- Separates a greased strain wave gear from a dry motor, and carries the motor shaft's front bearing.
- Datum: the gear's rear face, Z = 0, with Z toward the motor.
- Clamped between the gear's fixed ring (70 mm outside, 52 mm bore) and an aluminium motor case. The case has a 69.4 mm seat, 1.9 mm deep, with its floor at Z = 2.
- Sixteen M3 screws on a 62 mm circle, the first at 15°, pass through. The joint transmits up to 80 N m by friction.
- Bearing 24 mm outside, from Z = 3 to 8, free to slide, with a 1 mm wave spring behind it.
- Shaft seal 21 mm outside, 3 mm wide, starting about Z = −1.3.
- The wave generator's face is at Z = −2.5. The motor's bore is 55 mm; its windings start at Z = 7, outside 35 mm diameter.
- 3,000 a year.

The bearing must run true to the motor case, so the bearing seat and the rim that locates the plate are turned together. I use 6061, because a plate of the case's own metal keeps its press fit as the joint warms.

The rim is 69.43 mm, a light press in the seat. It is 2 mm thick in a 1.9 mm recess, so it stands 0.1 mm proud and the gear's ring clamps it firmly. Sixteen 3.4 mm holes pass the gear screws.

Inside 54 mm diameter the plate thickens to 4 mm and enters the motor's bore with 0.5 mm to spare. A hub 29 mm across leaves 2.5 mm of wall round the bearing and passes inside the windings. The bearing's bore is 6 mm deep, for 5 mm of bearing and 1 mm of spring. The seal's seat reaches 1 mm toward the gear and stays 1.5 mm clear of the wave generator.

The part in FreeCAD (millimetres):

```python
"""Large bearing plate. The gear's rear face, Z = 0 in the brief, is at Z = -21 here; Z points toward the motor in both."""

import math
import FreeCAD as App
import Part
from FreeCAD import Vector

PRESS = 0.015
LEAD = 0.4  # lead-in chamfers
CLEAR = {2: 2.4, 2.5: 2.9, 3: 3.4, 4: 4.5, 5: 5.5, 6: 6.6}
BEARING_R = 12
BEARING_WIDTH = 5
SEAL_R, SEAL_WIDTH = 10.5, 3
BEARING_PLATE, PLATE_NOSE, PLATE_STEP, WAVE_GAP = 2, 1, 0.3, 1
GEAR_SCREW = 3
GEAR_ANGLE = 15

# Z runs from the output to the cap, with 0 where the branch (+X) leaves.
out, rim = 65, 5
# the catalogue's cup-type strain wave set (CSG-14-2A, CSG-20-2A)
gear_r, gear_length, gear_circle, gear_screws = 35, 29, 31, 16
# output bearing, clamp ring and motor
race = 10
stator_r = 27.5

z_race = -out + rim
z_cup = z_race + race
z_gear = z_cup + gear_length
z_case = z_gear + BEARING_PLATE
z_bearing = z_gear - PLATE_NOSE + SEAL_WIDTH + WAVE_GAP


def outline(corners):
    """A face in the XZ plane through corners (u, v) or (u, v, chamfer)."""
    points = []
    for i, corner in enumerate(corners):
        p = Vector(corner[0], 0, corner[1])
        if len(corner) > 2:
            for other in (corners[i - 1], corners[(i + 1) % len(corners)]):
                side = Vector(other[0], 0, other[1]) - p
                points.append(p + side * (corner[2] / side.Length))
        else:
            points.append(p)
    return Part.Face(Part.makePolygon(points + points[:1]))


def polar(r, angle):
    return r * math.cos(math.radians(angle)), r * math.sin(math.radians(angle))


def spaced(count, first=0):
    return [first + 360 * k / count for k in range(count)]


def bearing_plate_section():
    """Its rim, turned with the bearing's seat, is a light press fit in the motor case, behind the circular spline."""
    nose, back, hub, rim = z_gear - PLATE_NOSE, stator_r - 0.5, BEARING_R + 2.5, gear_r - PLATE_STEP + PRESS
    floor, end = z_bearing - WAVE_GAP, z_bearing + BEARING_WIDTH
    return outline([(SEAL_R, nose, 0.3), (SEAL_R + 2, nose, 0.3), (SEAL_R + 2, z_gear), (rim, z_gear, 0.1), (rim, z_case, 0.3), (back, z_case),
                    (back, z_case + 2, LEAD), (hub, z_case + 2), (hub, end, LEAD), (BEARING_R, end, LEAD), (BEARING_R, floor), (SEAL_R, floor)])


def bearing_plate_holes():
    return [Part.makeCylinder(CLEAR[GEAR_SCREW] / 2, BEARING_PLATE + 2, Vector(*polar(gear_circle, a), z_gear - 1))
            for a in spaced(gear_screws, GEAR_ANGLE)]


part = bearing_plate_section().revolve(Vector(0, 0, 0), Vector(0, 0, 1), 360)
result = part.cut(bearing_plate_holes())
Part.show(result)
```
